Where a robot's shoulder turns, an open cover mouth moves round a fixed neck. Close that gap against rain, and against a live 10 kV line that might touch the arm.

Take the mouth's open edge as zero and measure inward. The mouth's bore is 153 mm and smooth. The neck inside it is 127.8 mm across and straight from 3 to 28 mm. Both are ASA. The mouth turns by ±110° at up to 120° a second and may run slightly out of true.

The joint is already bolted together when the closure goes on, so it can't be slipped over an end. The mouth isn't there yet: its cover, also in two halves, is closed round the closure afterwards. We make it as two equal halves; design one. Two halves go into each arm and 400 are needed a year. It lives outdoors between −10 and 45 °C, and friction should stay negligible beside the joint's torque.

A soft lip can follow a mouth that runs out of true, so the half ring is pressed from EPDM, which insulates and stands weather. It opens into a half circle with no undercut ring to strip from a core.

A band 10 mm wide and 1.75 mm thick, with a bore of 127.9 mm, is bonded to the neck from 4 to 14 mm inside the mouth. That stays on the straight part. From it a fin, 1.8 mm thick, crosses most of the 12.6 mm gap. Where the two halves meet, their ends are bonded to each other, so that no slit is left through fin and lip.

The fin ends in a thin lip that leans out toward the open edge. Water pressing in from outside therefore pushes the lip onto the bore. The lip's free diameter is 153.8 mm, so it is bent by only 0.4 mm a side, which keeps the drag low. Its tip runs 3 mm inside the edge, where the cover shelters it.

The model, in FreeCAD:

```python
"""Half of the shoulder boot. z runs along the joint's axis; the mouth's open edge lies at z = 94, and inward is toward smaller z."""

import FreeCAD as App
import Part
from FreeCAD import Vector

GLUE = 0.1
WIDE_OUTSIDE = 119
FIN, LIP = 1.8, 0.4  # of the boots between the covers; how far their lips are pressed
SHOULDER_BARREL = 149  # housing: outside
COVER_WALL = 2.4
COVER_GAP = 2  # to faces that stay as cast, which stray by up to 1.5 under 0.13 of coat
SHOULDER_BOOT = (80, 90)
BOOT_LIP = 86


def section_of(*corners):
    """Half of a turned section, from corners (r, z)."""
    points = [Vector(r, 0, z) for r, z in corners]
    return Part.Face(Part.makePolygon(points + points[:1]))


seat = WIDE_OUTSIDE + 2 * (COVER_GAP + COVER_WALL)
ends = SHOULDER_BOOT

bore, r, rim, z = (seat + GLUE) / 2, seat / 2 + FIN, SHOULDER_BARREL / 2 + COVER_GAP, BOOT_LIP
lip = [(rim - 3, z), (rim + LIP, z + 4.5), (rim + LIP, z + 5), (rim - 0.5, z + 5), (rim - 3.2, z + FIN)]
section = section_of((bore, ends[0]), (r, ends[0]), (r, z), *lip, (r, z + FIN), (r, ends[1]), (bore, ends[1]))

result = section.revolve(Vector(0, 0, 0), Vector(0, 0, 1), 180)
Part.show(result)
```
